This upright plate carries one end of a toy car's rear axle and one side of its wing. Two per car, 100,000 a year, the same for left and right.

Datum: the deck's top face, directly over the axle; x forward.

- The deck is 2.5 mm thick, with a slot 12.1 × 2.6 mm centred at x 0 and 2.4 mm screw holes at x ±8.6. Screws are 2.3 × 7, from below.
- The axle is a 2 mm rod, 6 mm below the datum, turning at about 1,700 rpm.
- The wing is a 2.5 mm sheet rising rearward at 8.5 degrees. Its 2.4 mm screw hole meets this plate at x −16, height 36. A slot 4.2 × 2.6 mm is centred 4.4 mm behind the hole, along the slope.

When the drive gear is pressed on, up to 55 N pushes sideways at the axle. Stay between x −43 and 35. Use is indoors and dry.

The sideways push decides this part. I cut it by laser from 2.5 mm plywood and let a lug 12 mm wide pass down through the deck to the axle. Bending from the deck's top, it sees 55 × 6 / (12 × 2.5² / 6) = 26 MPa. With the face grain running down the lug I count on about 45 MPa.

The axle turns in a plain 2.2 mm hole, with 2.4 mm of wood below it.

Two slits, 1.5 mm wide and 5 mm high, rise from the standing edge at x ±8.6. A 2.3 mm screw bites into both walls and reaches 4.5 mm up, so it stops short of the slit's end. A similar slit in the sloping top edge takes the wing's screw, and a 4.1 mm tab behind it locates the wing.

Above the slits the plate is a truss with three windows, which saves weight high on the car. Their corners are left sharp: the tightest measures 40.2 degrees, and the program rounds only those under 40.

The part in CadQuery (millimetres):

```python
"""Rear side plate."""

from math import cos, radians, sin
import cadquery as cq

AXLE_DROP = 6  # from the top of the deck down to the axles
PLY = 2.5
SLIT_W, SLIT_DEPTH = 1.5, 5
AXLE_HOLE_D = 2.2
LUG_W, LUG_H, LUG_R = 12, 9.5, 2.5
LUG_SCREW_X = 8.6  # each side of the axle
WING_SEAT, WING_TILT = (-16, 36), 8.5  # the screw's place on the top edge, and the edge's slope
WING_SEAT_FRONT, WING_SEAT_REAR = 7.2, -10.2
WING_TAB_X, WING_TAB_L = -4.4, 4.1
REAR_PLATE_FRONT = [(23.5, 0), (29.7, 16.8)]
REAR_PLATE_BACK = [(-37.2, 18), (-23.5, 9.5), (-25.3, 0)]
HEEL_R = 1.5
REAR_PLATE_WINDOWS = [[(-30.5, 20), (-9.7, 26), (-18.5, 12.8)],
                      [(-14.5, 8.3), (-2.7, 26.7), (7.5, 21.8), (-1.3, 8.3)],
                      [(5.8, 8.3), (12.7, 19.3), (23.3, 14.3), (21, 8.3)]]


def on_slope(seat, tilt, along, above=0):
    """A point measured forward along a sloping edge, and square to it."""
    a = radians(tilt)
    return (seat[0] + along * cos(a) + above * sin(a), seat[1] - along * sin(a) + above * cos(a))


def windows(outlines):
    """Angular openings."""
    openings = cq.Workplane("XY")
    for points in outlines:
        openings = openings.polyline(points).close()
    return openings.extrude(PLY)


def axle_lug():
    """The tongue of a side plate that passes down through the deck and carries the axle."""
    axle_hole = cq.Workplane("XY").center(0, -AXLE_DROP).circle(AXLE_HOLE_D / 2).extrude(PLY)
    return (
        cq.Workplane("XY")
        .center(0, -LUG_H / 2)
        .rect(LUG_W, LUG_H)
        .extrude(PLY)
        .edges("|Z and <Y")
        .fillet(LUG_R)
        .cut(axle_hole)
    )


def slits(places):
    """Screw slits that rise from the edge which stands on the deck."""
    return (
        cq.Workplane("XY")
        .pushPoints([(x, SLIT_DEPTH / 2) for x in places])
        .rect(SLIT_W, SLIT_DEPTH)
        .extrude(PLY)
    )


def top_slit(seat, tilt):
    """The screw slit in a sloping top edge."""
    return (
        cq.Workplane("XY")
        .rect(SLIT_W, 2 * SLIT_DEPTH)
        .extrude(PLY)
        .rotate((0, 0, 0), (0, 0, 1), -tilt)
        .translate((*seat, 0))
    )


seat = [on_slope(WING_SEAT, WING_TILT, along) for along in (WING_SEAT_FRONT, WING_SEAT_REAR)]
wing_tab = (
    cq.Workplane("XY")
    .rect(WING_TAB_L, 2 * PLY)
    .extrude(PLY)
    .rotate((0, 0, 0), (0, 0, 1), -WING_TILT)
    .translate((*on_slope(WING_SEAT, WING_TILT, WING_TAB_X), 0))
)

plate = (
    cq.Workplane("XY")
    .polyline([*REAR_PLATE_FRONT, *seat, *REAR_PLATE_BACK])
    .close()
    .extrude(PLY)
    .edges(cq.selectors.NearestToPointSelector((*REAR_PLATE_BACK[-1], PLY / 2)))
    .fillet(HEEL_R)
    .union(wing_tab)
    .union(axle_lug())
    .cut(windows(REAR_PLATE_WINDOWS))
    .cut(slits((-LUG_SCREW_X, LUG_SCREW_X)))
    .cut(top_slit(WING_SEAT, WING_TILT))
)

result = plate
```
